A robot's front axle is a hollow beam that rocks ±3.4° on one pin. The pin is fixed in the beam, and turns in two bronze bushes of 14 mm bore in a block on the deck.

Distances are in mm, forward from the outside of the beam's rear wall. Rear wall: 0 to 4, hole 17. Rear bush: 16.5 to 41.5, its rear face taking thrust. Front bush: 90.5 to 115.5. Front wall: 116 to 120, hole 10.1, with a self-locking M10 nut outside it, 11.4 high. An electronics box, screwed to the deck after the pin is in, stands 30 behind the rear wall.

A kerb strike puts a bending moment of 420 N m between beam and block. The pin goes in from the rear, and someone must hold it while the nut is tightened. Outdoor robot, dry side. 300 a year.

Bending decides the size. The two walls are 116 mm apart at their middles, so each takes 420 / 0.116 = 3.6 kN. The rear bush's middle is 27 mm from its wall: 98 N m on a 13.95 mm pin, or 367 MPa. Mild steel would yield, so I turn it from 42CrMo4, an alloy steel sold quenched and tempered, and plate it with zinc.

Behind the rear bush I keep a step of 16.95 mm. It fills the wall's hole and ends at 16 mm, as the thrust face. At the front, a shoulder at 116 mm meets the inside of the wall, and the nut clamps only that wall. The head stays 0.3 mm clear at the rear, so tightening never squeezes the hollow beam. About 1 mm of end float is left for the bushes.

The M10 thread runs to 137 mm, past the nut. The head is 22 mm across, with two flats at 17 mm for a spanner.

The model, in CadQuery:

```python
"""Pivot pin."""

import cadquery as cq

BEAM_T = 4
BEAM_W = 120
PIVOT_D = 14
PIVOT_THREAD = 10
PIN_STEP_D, PIN_STEP_L, PIVOT_PLAY = 17, 12, 0.05  # the pin's step stands into the beam as the rear thrust face. The beam's underside is cut open for the block; the step keeps the block forward, so that a strip of underside is left along the rear wall, which a kerb loads most

PIN_SHOULDER, PIN_END, PIN_HEAD = BEAM_W - BEAM_T, BEAM_W + 17, (22, 6, 17)

r, thread, (head, height, flats) = (PIVOT_D - PIVOT_PLAY) / 2, PIVOT_THREAD / 2, PIN_HEAD
step, thrust = (PIN_STEP_D - PIVOT_PLAY) / 2, BEAM_T + PIN_STEP_L

pin = (
    cq.Workplane("XZ")
    .polyline([
        (0, -height),
        (head / 2 - 0.5, -height), (head / 2, -height + 0.5),
        (head / 2, -0.3),
        (step, -0.3),
        (step, thrust - 0.3), (step - 0.3, thrust),
        (r, thrust),
        (r, PIN_SHOULDER - 0.5), (r - 0.5, PIN_SHOULDER),
        (thread, PIN_SHOULDER),
        (thread, PIN_END - 1), (thread - 1, PIN_END),
        (0, PIN_END),
    ])
    .close()
    .revolve(360, (0, 0, 0), (0, 1, 0))
)

sides = (
    cq.Workplane("XY", origin=(0, 0, -height))
    .pushPoints([(side * (flats + head) / 2, 0) for side in (-1, 1)])
    .rect(head, 2 * head)
    .extrude(height - 2)
)

result = pin.cut(sides)
```
